- Rotor shaft of a servo motor: 3,000 rpm, 19.7 N m peak, 500 N radial 20 mm ahead of the datum, 200 N axial.
- Datum: mounting face; + is towards the coupling.
- Coupling: 19 j6, ends at +40; key 6 × 6 × 30; M6 centre thread.
- Seal lip: on 20 mm, at −3.
- Front bearing: bore 20, −25 to −11; circlip in front.
- Ferrite arcs: inner diameter 38.06, −269 to −69; their flux must close beneath them. A balance ring, bore 30, 8 wide, is shrunk on at each end.
- Brake hub: bore 22, −316 to −300; key 6 × 6 × 14, circlip behind.
- Rear bearing: bore 17, −354.3 to −344.3.
- Resolver rotor: bore 9.52, −376.15 to −360.15; key 3 × 3 × 10, M8 nut and washer behind.
- Magnets and resolver are set from the coupling's keyway.
- 1,500 a year.

The magnets need steel beneath them, so the 38 core and the shaft are one piece of C45, with no sleeve to fit. It is turned from bar, and the seats are ground.

With a flat tail the shaft couldn't be ground between centres, so the tail has a centre hole too: 2 mm with a 60° countersink 4.25 across, which stays inside the M8 thread's 6.5 core. C45 as it comes from the bar, about 200 HB, is too soft for the seal, whose lip runs at 3.1 m/s and needs at least 45 HRC, some 420 HB. So the track from +2 to −8 is induction-hardened to that or more, then plunge-ground so that no spiral marks pump past the lip.

Diameters only fall from the core towards each end, so rings, hub, bearings and resolver each slide on over smaller steps and meet their own shoulder. The neck is 26 on both sides.

The coupling's seat is 36.5 long and ends at a square shoulder. A relief groove, 18.6 across, lets the grinding wheel run up to it.

The output keyway is 3.5 deep and open at the end. What it leaves, taken as a 15.5 bar, sees 27 MPa in torsion and 14 MPa in bending: 49 MPa combined before notch effects, low for C45.

All three keyways lie in one line, so they are milled without turning the shaft, and magnets and resolver share one datum.

The part in CadQuery (millimetres):

```python
"""Shaft."""

from math import radians, tan
import cadquery as cq

LEAD_IN = 0.5
FRONT_BEARING, FRONT_BEARING_Z = (20, 28.6, 29.2, 47, 14), -25  # sealed 6204, locates the shaft
REAR_BEARING, REAR_BEARING_Z = (17, 22.8, 23.3, 35, 10), -354.3  # sealed 6003; the brake passes over it
STACK_Z = -69
STACK_LENGTH = 200
STACK_END_Z = STACK_Z - STACK_LENGTH
CORE_D = 38
RING_BORE, RING_WIDTH = 30, 8
SHAFT_END_D, SHAFT_END_Z, SHAFT_STEP_Z = 19, 40, 3.5  # 19 j6 as IEC 60072; its shoulder stands just outside the seal
RELIEF_D = SHAFT_END_D - 0.4
END_THREAD, END_DRILL = 17, 21  # M6, draws the coupling on
CENTRE_D, CENTRE_RELIEF_D, CENTRE_RELIEF_DEPTH = 9.6, 6.4, 5  # centre hole DIN 332 D M6
KEY = 6
KEYWAY_DEPTH = 3.5
KEYWAY_Z = 9.5
KEYWAY_WIDTH = KEY - 0.02  # P9
FRONT_JOURNAL, REAR_JOURNAL, RING_SEAT = FRONT_BEARING[0] + 0.01, REAR_BEARING[0] + 0.01, RING_BORE + 0.06  # k6, k6 and u6; the seal's track, +2 to -8, is induction-hardened to 45 HRC or more, then plunge-ground
NECK_D = 26
HUB_Z = -316
HUB_LENGTH = 16
HUB_BORE = 22
HUB_KEY_LENGTH = 14
HUB_SEAT = HUB_BORE - 0.02
CIRCLIP_GROOVE = 1.3
STUB_SHOULDER_D, STUB_D, STUB_THREAD, TAIL_Z = 14, 9.5, 8, -385.5
TAIL_CENTRE_D, TAIL_DRILL_D, TAIL_DRILL_DEPTH = 4.25, 2, 3.7  # centre hole DIN 332 A 2, for grinding; inside the thread's core
STUB_KEY = 3
STUB_KEY_LENGTH = 10
STUB_KEY_Z = -373
STUB_KEYWAY_DEPTH = 1.8
RESOLVER_Z = -360
RESOLVER_LENGTH = 16
RESOLVER_ROTOR_Z = RESOLVER_Z - 0.15  # set back by half of what the hot frame outgrows the shaft


def half_section(points):
    """Half of a turned shape from (diameter, z) corners, to revolve about Z."""
    return cq.Workplane("XZ").polyline([(d / 2, z) for d, z in points]).close()


def drilled(d, depth):
    """Half section of a blind hole from z = 0 down, with the drill's point."""
    return half_section([(0, 0), (d, 0), (d, -depth), (0, -depth - 0.18 * d)])


def closed(bore):
    """A bore's profile, closed along the axis."""
    return half_section([(0, bore[0][1]), *bore, (0, bore[-1][1])])


FRONT_BEARING_FACE = FRONT_BEARING_Z + FRONT_BEARING[4]


def step(d_from, d_to, z, way):
    """A shoulder at z up to the larger diameter, whose edge is broken."""
    return [(d_from, z), (d_to - 2 * LEAD_IN, z), (d_to, z + way * LEAD_IN)]


STUB_Z = RESOLVER_ROTOR_Z - RESOLVER_LENGTH + 0.5
REAR_RING_Z = STACK_END_Z - RING_WIDTH
SHAFT_FRONT = [(SHAFT_END_D - 2, SHAFT_END_Z), (SHAFT_END_D, SHAFT_END_Z - 1), (SHAFT_END_D, SHAFT_STEP_Z), (FRONT_JOURNAL - 0.3, SHAFT_STEP_Z), (FRONT_JOURNAL, SHAFT_STEP_Z - LEAD_IN),
               *step(FRONT_JOURNAL, NECK_D, FRONT_BEARING_Z, -1), *step(NECK_D, RING_SEAT, STACK_Z + RING_WIDTH + LEAD_IN, -1), *step(RING_SEAT, CORE_D, STACK_Z, -1)]
SHAFT_REAR = [(STUB_THREAD - 1.6, TAIL_Z), (STUB_THREAD, TAIL_Z + 0.8), *step(STUB_THREAD, STUB_D, STUB_Z, 1), *step(STUB_D, STUB_SHOULDER_D, RESOLVER_ROTOR_Z, 1),
              *step(STUB_SHOULDER_D, REAR_JOURNAL, REAR_BEARING_Z - 1, 1), *step(REAR_JOURNAL, HUB_SEAT, REAR_BEARING_Z + REAR_BEARING[4], 1),
              *step(HUB_SEAT, NECK_D, HUB_Z + HUB_LENGTH, 1), *step(NECK_D, RING_SEAT, REAR_RING_Z - LEAD_IN, 1), *step(RING_SEAT, CORE_D, STACK_END_Z, 1)]
END_CENTRE = [(CENTRE_D, SHAFT_END_Z), (CENTRE_RELIEF_D, SHAFT_END_Z - (CENTRE_D - CENTRE_RELIEF_D) / 2 / tan(radians(30))), (CENTRE_RELIEF_D, SHAFT_END_Z - CENTRE_RELIEF_DEPTH)]
TAIL_CENTRE = [(0, TAIL_Z), (TAIL_CENTRE_D, TAIL_Z), (TAIL_DRILL_D, TAIL_Z + (TAIL_CENTRE_D - TAIL_DRILL_D) / 2 / tan(radians(30))),
               (TAIL_DRILL_D, TAIL_Z + TAIL_DRILL_DEPTH), (0, TAIL_Z + TAIL_DRILL_DEPTH + 0.18 * TAIL_DRILL_D)]
SHAFT_GROOVES = [(RELIEF_D, SHAFT_STEP_Z), (FRONT_BEARING[0] - 1, FRONT_BEARING_FACE), (HUB_BORE - 1, HUB_Z - CIRCLIP_GROOVE)]
KEYWAYS = [(KEYWAY_WIDTH, SHAFT_END_D / 2 - KEYWAY_DEPTH, KEYWAY_Z, SHAFT_END_Z + KEY), (KEYWAY_WIDTH, HUB_BORE / 2 - KEYWAY_DEPTH, HUB_Z + 1, HUB_Z + 1 + HUB_KEY_LENGTH),
           (STUB_KEY - 0.02, STUB_D / 2 - STUB_KEYWAY_DEPTH, STUB_KEY_Z, STUB_KEY_Z + STUB_KEY_LENGTH)]

end_hole = (
    drilled(5, END_DRILL).revolve(360, (0, 0), (0, 1))
    .union(cq.Workplane("XY").circle(6 / 2).extrude(-END_THREAD))
)

shaft = half_section([(0, SHAFT_END_Z), *SHAFT_FRONT, *SHAFT_REAR[::-1], (0, TAIL_Z)]).revolve(360, (0, 0), (0, 1))
for d, z in SHAFT_GROOVES:
    shaft = shaft.cut(cq.Workplane("XY", origin=(0, 0, z)).circle(CORE_D / 2).circle(d / 2).extrude(CIRCLIP_GROOVE))
for width, floor, z0, z1 in KEYWAYS:
    shaft = shaft.cut(cq.Workplane("YZ", origin=(floor, 0, (z0 + z1) / 2)).slot2D(z1 - z0, width, 90).extrude(KEY))

result = (
    shaft
    .cut(end_hole.translate((0, 0, SHAFT_END_Z)))
    .cut(closed(END_CENTRE).revolve(360, (0, 0), (0, 1)))
    .cut(half_section(TAIL_CENTRE).revolve(360, (0, 0), (0, 1)))
)
```
